- Indoor filming quadcopter; 10,000 plates a year.
- The part carries an action camera of up to 60 g on soft mounts above the deck.
- Positions are from the craft's centre, nose towards -y.
- Soft mounts: four, at (±20, -45) and (±20, -20.5). Each has a 5.5 mm neck made for a 2 mm plate, and an 8.2 mm flange that bears on the upper face.
- Camera base: two M2 screws from above at (±12, -33), into press nuts that need 3 mm holes.
- A safety tie up to 10 mm wide must be able to pass round the plate's middle.
- Second camera: 19 mm wide, centred on x = 0, tilting just ahead. At this plate's height its rear corner sweeps back to y -40.7.
- Load: 3 N downwards at 5 g.

The mounts set the thickness at 2 mm and ask for four ears. Each ear has a 4.7 mm radius round its 5.5 mm hole, so the mount's flange is fully backed. Between the front ears the edge steps back to y -39, which leaves about 1.5 mm round the corners of the tilting camera.

Phenolic laminate is enough here. Half the load, 1.5 N, acts 8 mm inside the mounts, so the middle sees 12 N mm. The section there is 12 mm less two 2.3 mm tie slots, or 7.4 x 2 mm, and the stress is 12 / 4.9 = 2.4 MPa.

The plate is drilled and routed, then chamfered 0.3 mm round its upper outline, where fingers touch it. The tie slots are 11.5 mm long. Two 1.4 mm arc slots curve round each nut hole. The sides and the rear edge are drawn in between the ears to save weight.

The part in CadQuery (millimetres):

```python
"""Camera plate."""

from math import acos, atan2, cos, hypot, pi, radians, sin
import cadquery as cq

CAMERA_PLATE_T = 2
PRESS_NUT_HOLE = 3
PLATE_CHAMFER = 0.3
DAMPER_X, DAMPER_Y = 20, (-45, -20.5)
DAMPERS = [(side * DAMPER_X, y) for y in DAMPER_Y for side in (-1, 1)]
DAMPER_NECK = 5.5
EAR_R = 4.7
ACTION_NUT = (12, -33)  # action camera base: two M2, 24 apart
TIE_SLOT, TIE_SLOT_Y = (11.5, 2.3), (-30.2, -35.4)
ARC_SLOTS, ARC_SLOT_W = [(4.5, 30, 90), (7.7, 30, 78)], 1.4  # radius about the nut, from, to


def belt(circles):
    """The outline inside an anticlockwise run of circles (x, y, r) joined by tangents; r < 0 is an inside corner."""
    normals = [atan2(y1 - y0, x1 - x0) - acos((r0 - r1) / hypot(x1 - x0, y1 - y0))
               for (x0, y0, r0), (x1, y1, r1) in zip(circles, circles[1:] + circles[:1])]
    on = lambda circle, angle: (circle[0] + circle[2] * cos(angle), circle[1] + circle[2] * sin(angle))
    outline = cq.Workplane("XY").moveTo(*on(circles[0], normals[-1]))
    for k, circle in enumerate(circles):
        come, go = normals[k - 1], normals[k]
        turn = (go - come) % (2 * pi) if circle[2] > 0 else -((come - go) % (2 * pi))
        if k:
            outline = outline.lineTo(*on(circle, come))
        outline = outline.threePointArc(on(circle, come + turn / 2), on(circle, go))
    return outline.close()


def both_sides(half):
    """A right half and its mirror image, as one anticlockwise run."""
    return half + [(-x, *rest) for x, *rest in reversed(half) if x]


def pair(x, y):
    return [(-x, y), (x, y)]


def polar(radius, angle):
    return radius * cos(radians(angle)), radius * sin(radians(angle))


front, rear = DAMPER_Y
half = [(9, -41, -2), (12.2, -38.3, 2), (11.2, -44.6, -4), (DAMPER_X, front, EAR_R), (47.2, (front + rear) / 2, -25), (DAMPER_X, rear, EAR_R), (0, -9, -18)]
plate = (
    belt(both_sides(half))
    .extrude(CAMERA_PLATE_T)
    .faces(">Z")
    .edges()
    .chamfer(PLATE_CHAMFER)
)

for radius, start, end in ARC_SLOTS:
    inner, outer = radius - ARC_SLOT_W / 2, radius + ARC_SLOT_W / 2
    middle = (start + end) / 2
    slot = (
        cq.Workplane("XY", origin=(*ACTION_NUT, 0))
        .moveTo(*polar(outer, start))
        .threePointArc(polar(outer, middle), polar(outer, end))
        .tangentArcPoint(polar(inner, end), relative=False)
        .threePointArc(polar(inner, middle), polar(inner, start))
        .tangentArcPoint(polar(outer, start), relative=False)
        .close()
        .extrude(CAMERA_PLATE_T)
    )
    plate = plate.cut(slot).cut(slot.mirror("YZ"))

tie_slots = cq.Workplane("XY").pushPoints([(0, y) for y in TIE_SLOT_Y]).slot2D(*TIE_SLOT).extrude(CAMERA_PLATE_T)
damper_holes = cq.Workplane("XY").pushPoints(DAMPERS).circle(DAMPER_NECK / 2).extrude(CAMERA_PLATE_T)
nut_holes = cq.Workplane("XY").pushPoints(pair(*ACTION_NUT)).circle(PRESS_NUT_HOLE / 2).extrude(CAMERA_PLATE_T)

result = plate.cut(tie_slots).cut(damper_holes).cut(nut_holes)
```
